Each mower carries three of these on a spinning disc, which makes 150,000 a year before spares, and they cut grass in the wet at 2,800 rpm with the disc running either way. From the spindle axis, the pivot is 68 mm out and the tip has to reach a cutting circle of 180 mm diameter; the pivot is a screw shoulder 5.4 mm across and 1.2 mm long, between a 9 mm head below and a flat boss above. The piece must swing freely and give way when it hits a stone or a foot, so it should weigh no more than 3 g.

Low weight means thin sheet, and a lasting edge in wet grass means hardened stainless. I stamp the blade from 0.61 mm 420 steel, harden it to about 50 HRC and then grind it.

It is 18 mm wide and reaches 21.5 mm beyond the pivot, so its outer corners run on the 180 mm circle. Both long edges have a 15° bevel, and either can lead as the disc changes direction.

The 5.7 mm hole has 0.3 mm of play on the shoulder, and the sheet fills only half of the 1.2 mm gap, so the blade swings with the screw tight. It weighs 2.4 g and pulls with 0.0024 × 0.072 × 293² = 15 N. On the edge of the hole that is 15 / (5.4 × 0.61) = 5 MPa, with 10 mm of steel behind it.

The model, in CadQuery:

```python
"""Blade. The origin is on the pivot's axis, at the blade's underside; +x points away from the spindle, and z up."""

import math
import cadquery as cq


def tan(degrees):
    return math.tan(math.radians(degrees))


SIDES = (-1, 1)
BLADE_T, BLADE_W, BLADE_REACH, BLADE_TAIL, BLADE_BEVEL = 0.61, 18, 21.5, 13.5, 15
PIVOT_D = 5.4
BLADE_HOLE = PIVOT_D + 0.3
BLADE_CORNER = 1

BLADE_PLAN = [(-BLADE_TAIL, -4), (5 - BLADE_TAIL, -BLADE_W / 2), (BLADE_REACH, -BLADE_W / 2), (BLADE_REACH, BLADE_W / 2), (5 - BLADE_TAIL, BLADE_W / 2), (-BLADE_TAIL, 4)]

blade = (
    cq.Workplane("XY")
    .polyline(BLADE_PLAN)
    .close()
    .extrude(BLADE_T)
    .edges("|Z")
    .fillet(BLADE_CORNER)
    .faces(">Z")
    .workplane(origin=(0, 0, 0))
    .hole(BLADE_HOLE)
)

for s in SIDES:  # both long edges cut, so that the disc can run either way
    edge = s * BLADE_W / 2
    bevel = (
        cq.Workplane("YZ")
        .polyline([(edge, 0), (edge, 1), (edge - s / tan(BLADE_BEVEL), 1)])
        .close()
        .extrude(30, both=True)
    )
    blade = blade.cut(bevel)

result = blade
```
